The upper and lower skins of the drone's left outer wing meet edge to edge along the leading edge. Behind that seam we need a backing that joins them, so that the wing resists twist as a closed box. One per aircraft, 60 a year.

The leading edge is straight and swept 25°. Measured along it from the wing's root end, the end rib occupies the first few millimetres, and the section stays plain until about 818 mm. The chord falls from 296 mm at the root to 191 mm there, and the thickness from 38 to about 23 mm. The skins are 0.7 mm ASA.

Ribs begin 7.5 mm behind the edge, measured square to it. Wing twist reaches 3 N m, about 0.3 N per millimetre of seam. The wing stands in the sun, and the backing mustn't buckle or pull the skins as they grow.

A backing that grows differently from the skins would strain an 800 mm glue line every sunny day, so I make it of the same ASA. It is a shallow channel of constant wall, which vacuum forming gives in one length from a simple mould; the edges are then trimmed.

The channel is 0.7 mm thick and follows the nose 0.9 mm under the wing's outer surface. Behind a 0.7 mm skin that leaves 0.2 mm for filled epoxy, which takes up the scatter of two formed faces.

It reaches 7 mm back from the leading edge and so stops 0.5 mm short of the ribs. Each leg then laps its skin by several millimetres; at 0.3 N per millimetre the glue carries less than 0.1 MPa.

It runs from 12 to 812 mm along the edge, clear of the end rib and within the plain part of the wing.

The model, in CadQuery:

```python
"""Left leading strip."""

import math
import cadquery as cq

UP, DOWN = 1, -1
WALL = 0.7
LAP_BOND = 0.2
LAP_DEPTH = WALL + LAP_BOND
WING_Z = 212
SEAM_X = 395
SEAM_LEAD, SEAM_TRAIL = -126, 170
LEAD_SWEEP, TRAIL_SWEEP = 25, 18
TIP_X = 1150
SEAM_UP, TIP_UP = 27, 14.5
SEAM_DOWN, TIP_DOWN = 11, 8  # underside of the section
TRAIL_HALF = 1.1
CREST = 0.3  # share of the chord at which the section is thickest
REFLEX = 1.15
ROOT_BLEND = (95, 95, 42, 36, 14, 14, 4)
TIP_BLEND = (1178, 42, 24, 0, 14, 8, 7)
BOOM_BLEND, BOOM_FILLET = 20, 8  # growth of both edges and of the underside at the booms
BOOM_X = 323
BOOM_HALF = 22
LEAD_STRIP_SPAN = (12, 812)
LEAD_STRIP_DEPTH = 7


def tan(angle):
    return math.tan(math.radians(angle))


def cos(angle):
    return math.cos(math.radians(angle))


def sin(angle):
    return math.sin(math.radians(angle))


def span(ends):
    return ends[1] - ends[0]


def spaced(first, last, count):
    return [first + (last - first) * k / (count - 1) for k in range(count)]


def inset(outline, at, depth):
    """The points of outline(at), moved within their plane until they lie depth under the surface."""
    step = 0.05
    points, before, after = ([cq.Vector(*p) for p in outline(at + k * step)] for k in (0, -1, 1))
    moved = []
    for k, point in enumerate(points):
        way = cq.Vector(0, 0, 0)
        if k > 0:
            way = way + (point - points[k - 1]).normalized()
        if k < len(points) - 1:
            way = way + (points[k + 1] - point).normalized()
        inward = cq.Vector(-way.y, way.x, 0).normalized()
        slope = (after[k] - before[k]).dot(inward) / (2 * step)
        moved.append(point + inward * (depth * math.hypot(1, slope)))
    return moved


def section(points):
    """An aerofoil with a blunt trailing edge."""
    curve = cq.Edge.makeSpline(points, parameters=list(range(len(points))))
    return cq.Wire.assembleEdges([curve, cq.Edge.makeLine(points[-1], points[0])])


def thickness(share):
    """Half thickness of a NACA four-digit section along its chord, 1 at the crest."""
    return 2.969 * math.sqrt(share) - 1.26 * share - 3.516 * share ** 2 + 2.843 * share ** 3 - 1.036 * share ** 4


def camber(share):
    """A mean line that is reflexed at its tail, 1 at the crest."""
    return share * (1 - share) * (1 - REFLEX * share) / (CREST * (1 - CREST) * (1 - REFLEX * CREST))


def aerofoil_height(row, share, way):
    _, _, up, down, heel = row
    return (up - down) / 2 * camber(share) + way * ((up + down) / 2 * thickness(share) + heel * share ** 2)


def aerofoil(row, short=0, count=33):
    """From the trailing edge over the top and back underneath. row: leading edge, trailing edge, top, underside, heel."""
    lead, trail = row[:2]
    points = []
    for turn in spaced(-1, 1, count):
        share = (0.75 * (1 - cos(90 * turn)) + 0.25 * abs(turn) ** 3) * (1 - short / (trail - lead))
        points.append((lead + share * (trail - lead), aerofoil_height(row, share, UP if turn < 0 else DOWN)))
    return points


def wing_row(x):
    out = (x - SEAM_X) / (TIP_X - SEAM_X)
    root = max(1 - (x - ROOT_BLEND[0]) / ROOT_BLEND[1], 0) ** 3
    tip = max(1 - (TIP_BLEND[0] - x) / TIP_BLEND[1], 0) ** 3
    boom = 1 / (1 + ((x - BOOM_X) / (BOOM_HALF + 1)) ** 6)
    fore, aft, top, under, heel = (root * a + tip * b for a, b in zip(ROOT_BLEND[2:], TIP_BLEND[2:]))
    return (SEAM_LEAD + (x - SEAM_X) * tan(LEAD_SWEEP) - fore - boom * BOOM_BLEND,
            SEAM_TRAIL + (x - SEAM_X) * tan(TRAIL_SWEEP) + aft + boom * BOOM_BLEND,
            SEAM_UP + (TIP_UP - SEAM_UP) * out + top,
            SEAM_DOWN + (TIP_DOWN - SEAM_DOWN) * out + under + boom * BOOM_FILLET,
            TRAIL_HALF + heel)


def wing_section(x, depth):
    points = inset(lambda at: aerofoil(wing_row(at), depth), x, depth)
    return section([cq.Vector(x, p.x, p.y + WING_Z) for p in points])


def wing_body(depth, stations):
    return cq.Solid.makeLoft([wing_section(x, depth) for x in stations])


LEAD_PLANE = cq.Plane(
    origin=(SEAM_X, SEAM_LEAD, WING_Z),
    xDir=(cos(LEAD_SWEEP), sin(LEAD_SWEEP), 0),
    normal=(sin(LEAD_SWEEP), -cos(LEAD_SWEEP), 0),
)


def panel_nose(depth):
    """The plain part of the left panel, as its leading edge sees it."""
    body = wing_body(depth, (SEAM_X - 6 + depth, TIP_BLEND[0] - TIP_BLEND[1]))
    return body.moved(cq.Location(LEAD_PLANE).inverse)


def make_left_leading_strip():
    """A formed channel behind the panel's leading edge, which closes its torsion box."""
    return (
        cq.Workplane("XY", origin=(LEAD_STRIP_SPAN[0], 0, -LEAD_STRIP_DEPTH))
        .box(span(LEAD_STRIP_SPAN), 40, 20, centered=(False, True, False))
        .intersect(cq.Workplane(obj=panel_nose(LAP_DEPTH)))
        .cut(cq.Workplane(obj=panel_nose(LAP_DEPTH + WALL)))
    )


result = make_left_leading_strip()
```
